- Purpose: to hold a leg's mounting block tight on a beam, so that it cannot rock. One sits above the beam and one below.
- The block is 96 mm wide and stands 35 mm out from the beam's face. Its side is level with the beam's top surface.
- In that side, 17.5 mm from the beam's face, is an M10 thread.
- Along the beam, 6 mm in from its face, runs a 90° ridge, 5 mm high with a 2 mm flat on top. It is aluminium and also locates the limit flags, so it must not be dented. The rollers' track is the ridge along the beam's other face.
- The leg's load can pull the block away from the beam with 1.6 kN at this ridge. The screw may be tightened to 20 kN.
- Wet site; legs are moved by hand.
- 320 a year.

The part is a strap clamp: its heel stands on the block, its far end grips the ridge, and the screw pulls between them.

From the screw, the heel's middle is 13.5 mm away and the ridge 23.5. At 20 kN the ridge gets 20 × 13.5 / 37 = 7.3 kN, well over the 1.6 kN pull. A 90° groove spreads this over both flanks along 80 mm and spares the crest.

That load bends the strap at its screw hole: 7,300 × 23.5 N mm on a section 69 x 9.5 mm is 165 MPa. S235 stands that; I would not ask it of a thinner strap.

It is sawn from 10 mm flat bar, 80 x 54 mm. The mill cuts the groove, an 11 mm hole and a 0.5 mm relief behind the 8 mm heel. The relief makes sure that only heel and groove touch. It is tumbled and zinc-plated.

The model, in OpenSCAD:

```openscad
// Claw. A strap clamp: its heel stands on the leg's mounting block (HOLDER), and the screw draws its vee onto the beam's ridge.
// The origin lies on the screw's axis, in the block's side. Y runs towards the beam, whose face is at Y = 17.5, and Z away from the block.

$fn = 96;
eps = 0.01;

CLEAR_M10 = 11;
BEAM = 100;
DECK = 45;
RIDGE_Y = 44;
HOLDER = [96, 2 * DECK, 35];
CLAW = [80, 54, 10];
CLAW_HEEL = 8;
CLAW_RELIEF = 0.5;

long = CLAW[0];
wide = CLAW[1];
thick = CLAW[2];
vee = BEAM / 2 - RIDGE_Y;

// A hole below the origin, whose Z points out of the face.
module bore(d, depth) {
    translate([0, 0, -depth - eps])
        cylinder(d = d, h = depth + 2 * eps);
}

module claw() {
    difference() {
        translate([-long / 2, -HOLDER[2] / 2, 0])
            cube(CLAW);

        translate([0, HOLDER[2] / 2 + vee, 0])
            rotate([90, 0, 90])
                linear_extrude(long + 2 * eps, center = true)
                    polygon([[-vee - eps, -eps], [vee + eps, -eps], [0, vee]]);

        translate([-long / 2 - eps, CLAW_HEEL - HOLDER[2] / 2, -eps])
            cube([long + 2 * eps, wide, CLAW_RELIEF + eps]);

        translate([0, 0, thick])
            bore(CLEAR_M10, thick);
    }
}

claw();
```
